We need a two-bladed drone propeller that turns anticlockwise seen from above and lifts 10 N at 9,900 rpm from 0.15 N m. It is permanently joined to a metal nut that seats on the motor shaft. Above that seat, the nut's knurled shank is 9 mm across and 10.6 mm high, with an 8 mm waist from 4 to 6.5 mm, and a 12.6 mm dome sits on top. The 28 mm motor bell ends 1.2 mm below the seat, and the arm lies 19.9 mm below it. Neighbouring shafts are 275 mm apart, and the discs must keep 30 mm between them. It flies outdoors; 60,000 a year are wanted.

The spacing allows a disc of up to 245 mm; 239 mm leaves 36 mm between neighbours. From half radius outward the blade angle follows a pitch of about 109 mm.

Glass-filled polyamide, PA6-GF30, is moulded round the nut. It flows into the waist, which carries the lift, and into the knurl, which carries the torque and is drawn plain here. The hub leaves at least 2 mm of plastic around the shank.

The blade is widest near 30 mm radius and narrows to about 10 mm at the tip. Its thickness falls from 3.8 to 1.1 mm, since bending grows toward the hub. With 5 N a blade acting at three quarters of the radius, the section at the hub bends at about 33 MPa. At full speed a blade of about 4.7 g, centred 50 mm out, also pulls with some 250 N, which adds 8 MPa.

Edges are rounded and 0.8 mm thick, so the melt can fill them. The trailing edge dips below the seat, but only outside the bell, and stays well above the arm.

The part in CadQuery (millimetres):

```python
"""Propeller CCW."""

import math
import cadquery as cq

PROP_D = 239
HUB_FOOT_D, HUB_D, HUB_TOP_D, HUB_H = 14.2, 14.8, 13, 10.6
BLADE_Z = 5.5
BLADE_EDGE, BLADE_NOSE = 0.8, 0.3  # thickness and bulge of the rounded leading and trailing edges; no thinner
BLADE = [(5.2, 4.6, -4.6, 1.0, -1.0, 3.8), (10, 6, -7.4, 2.3, -2.8, 3.4), (18, 8.4, -13.4, 3.2, -5.8, 2.9), (27, 10.8, -18.8, 3.6, -7.8, 2.5), (33, 11.3, -18.4, 3.7, -7.3, 2.3),
         (45, 10.2, -15.9, 3.4, -5.3, 2.0), (60, 8.7, -13.2, 3.0, -3.3, 1.8), (80, 7.1, -10.2, 2.5, -1.3, 1.5), (100, 5.7, -7.4, 2.1, -0.2, 1.3), (PROP_D / 2, 4.4, -4.8, 1.8, 0.5, 1.1)]
BLADE_CAMBER = 0.04
NUT_D, NUT_WAIST_D, NUT_WAIST = 9, 8, (4, 6.5)  # the shank in the hub


def turned(profile):
    """A round piece from its half section, as (radius, z) points, in the XZ plane."""
    return cq.Workplane("XZ").polyline(profile).close().revolve(360, (0, 0, 0), (0, 1, 0))


def blade_row(r):
    """The blade's sizes at a radius, on smooth curves that never overshoot the table."""
    rates = [[(v - u) / (b[0] - a[0]) for u, v in zip(a, b)] for a, b in zip(BLADE, BLADE[1:])]
    slopes = [rates[0], *([2 * p * q / (p + q) if p * q > 0 else 0 for p, q in zip(a, b)] for a, b in zip(rates, rates[1:])), rates[-1]]
    k = max(i for i in range(len(BLADE) - 1) if i == 0 or BLADE[i][0] <= r)
    h = BLADE[k + 1][0] - BLADE[k][0]
    t = (r - BLADE[k][0]) / h
    return [(1 + 2 * t) * (1 - t) ** 2 * a + t * (1 - t) ** 2 * h * p + t * t * (3 - 2 * t) * b + t * t * (t - 1) * h * q for a, b, p, q in zip(BLADE[k], BLADE[k + 1], slopes[k], slopes[k + 1])]


def blade_point(r, s, face, hand):
    """A point at the fraction s of the chord behind the leading edge: face 1 on top, -1 below, 0 on the mean line; hand 1 turns anticlockwise."""
    _, lead_y, trail_y, lead_z, trail_z, thickness = blade_row(r)
    mean = lead_z + (trail_z - lead_z) * s + 4 * BLADE_CAMBER * (lead_y - trail_y) * s * (1 - s)
    fullness = math.sin(math.pi * s**0.65) if 0 < s < 1 else 0
    return cq.Vector(r, hand * (lead_y + (trail_y - lead_y) * s), BLADE_Z + mean + face * (BLADE_EDGE + (thickness - BLADE_EDGE) * fullness) / 2)


def blade_radii(count=26):
    return [BLADE[0][0] + (PROP_D / 2 - BLADE[0][0]) * (k / (count - 1)) ** 1.3 for k in range(count)]


def blade_section(r, hand):
    chord = [0, 0.06, 0.18, 0.35, 0.55, 0.78, 1]
    top, bottom = ([blade_point(r, s, face, hand) for s in chord] for face in (1, -1))
    leading, trailing = (
        cq.Edge.makeSpline([top[k], (top[k] + bottom[k]) * 0.5 + cq.Vector(0, way * BLADE_NOSE, 0), bottom[k]])
        for k, way in ((0, hand), (-1, -hand))
    )
    return cq.Wire.assembleEdges([cq.Edge.makeSpline(top, parameters=chord), trailing, cq.Edge.makeSpline(bottom, parameters=chord), leading])


def nut_shank():
    r, waist = NUT_D / 2, NUT_WAIST_D / 2
    return [(0, 0), (r, 0), (r, NUT_WAIST[0]), (waist, NUT_WAIST[0]), (waist, NUT_WAIST[1]), (r, NUT_WAIST[1]), (r, HUB_H)]


hand = 1

blade = cq.Workplane(obj=cq.Solid.makeLoft([blade_section(r, hand) for r in blade_radii()]))

hub_profile = (
    cq.Sketch()
    .polygon([(0, 0), (HUB_FOOT_D / 2, 0), (HUB_D / 2, BLADE_Z + 0.3), (HUB_TOP_D / 2, HUB_H), (0, HUB_H), (0, 0)])
    .vertices(cq.selectors.NearestToPointSelector((HUB_FOOT_D / 2, 0, 0)))
    .fillet(0.5)
    .reset()
    .vertices(cq.selectors.NearestToPointSelector((HUB_D / 2, BLADE_Z + 0.3, 0)))
    .fillet(6)
    .reset()
)

result = (
    cq.Workplane("XZ")
    .placeSketch(hub_profile)
    .revolve(360, (0, 0, 0), (0, 1, 0))
    .union(blade)
    .union(blade.rotate((0, 0, 0), (0, 0, 1), 180))
    .cut(turned([*nut_shank(), (0, HUB_H)]))
)
```
